A fibre-optic sensor counts wire loops on a coil winder. Its flat arm has to be carried above a running belt, and this post holds it up from the head plate. Heights count from the head plate's face.
- Head plate: 12 mm thick, with an M5 thread right through. Nothing may stand out behind it.
- Sensor arm: 2 thick, with a slot 5.5 wide, held on the post by an M5 × 10 screw. It must turn and slide when that screw is loosened.
- Under the arm run a belt, whose edge is at 36.5, and a roller, whose face is at 37. Keep the arm at least 1.5 above both.
- A bearing housing's flange, 48 across, is centred 32.2 from the post's axis.
- Load: arm and sensor weigh less than 30 g.
- Dry workshop; 150 a year.

Height is what matters here. At 39 mm the post carries the arm 2 above the roller's face and 2.5 above the belt's edge.

It is 10 mm across, which leaves 3.2 to the housing's flange. That diameter also gives the arm a seat on both sides of its 5.5 slot, and leaves 2.5 of wall round the M5 thread in the top. The thread is 11 deep; the arm's screw uses 8 of it.

Below, an M5 stud 10 long screws into the head plate and ends 2 short of its rear face. A relief at the shoulder lets the post sit flat and so stand square.

Two flats, 8 across, from 14 to 22 above the head plate's face, take a spanner that tightens the post and holds it while the arm's screw is turned. No spanner could grip a post that was round all over. Both its threads are right-handed, so loosening the arm's screw might then unscrew the post instead and leave the arm clamped to it. The flats end 3.6 below the core hole in the top, so the post is solid between them.

With so little to carry, strength decides nothing. The post is made from bright 303 bar, whose outside is used as bought but for the flats: the stud is turned and threaded, the flats are milled, the top tapped. Stainless needs no plating, which would only tighten the threads.

CAD program (CadQuery, mm):

```python
"""Sensor post."""

import cadquery as cq

COARSE = 0.8
CORE = 4.2
SENSOR_POST_D = 10
SENSOR_STUD_L = 10
SENSOR_W = 39
FLATS_ACROSS = 8
FLATS_W = (14, 22)

post = cq.Workplane("XY").circle(SENSOR_POST_D / 2).extrude(SENSOR_W).faces(">Z").chamfer(0.4)
stud = cq.Workplane("XY").circle(5 / 2).extrude(-SENSOR_STUD_L).faces("<Z").chamfer(0.6)

# The groove in which a thread ends
root = 5 - 1.4 * COARSE
relief = (
    cq.Workplane("XZ")
    .polyline([(root / 2, 0), (root / 2, -1.3 * COARSE), (5 / 2, -2 * COARSE), (5 / 2, 0)])
    .close()
    .revolve(360, (0, 0, 0), (0, 1, 0))
)

# Two flats for a spanner, to tighten the post and to hold it
flats = (
    cq.Workplane("XY", origin=(0, 0, FLATS_W[0]))
    .pushPoints([(0, s * (FLATS_ACROSS + SENSOR_POST_D) / 2) for s in (1, -1)])
    .rect(SENSOR_POST_D, SENSOR_POST_D)
    .extrude(FLATS_W[1] - FLATS_W[0])
)

# A blind thread; its core hole goes three pitches deeper.
result = (
    post.union(stud)
    .cut(relief)
    .cut(flats)
    .faces(">Z")
    .workplane(origin=(0, 0, SENSOR_W))
    .cboreHole(CORE, 5, 11, depth=11 + 3 * COARSE)
)
```
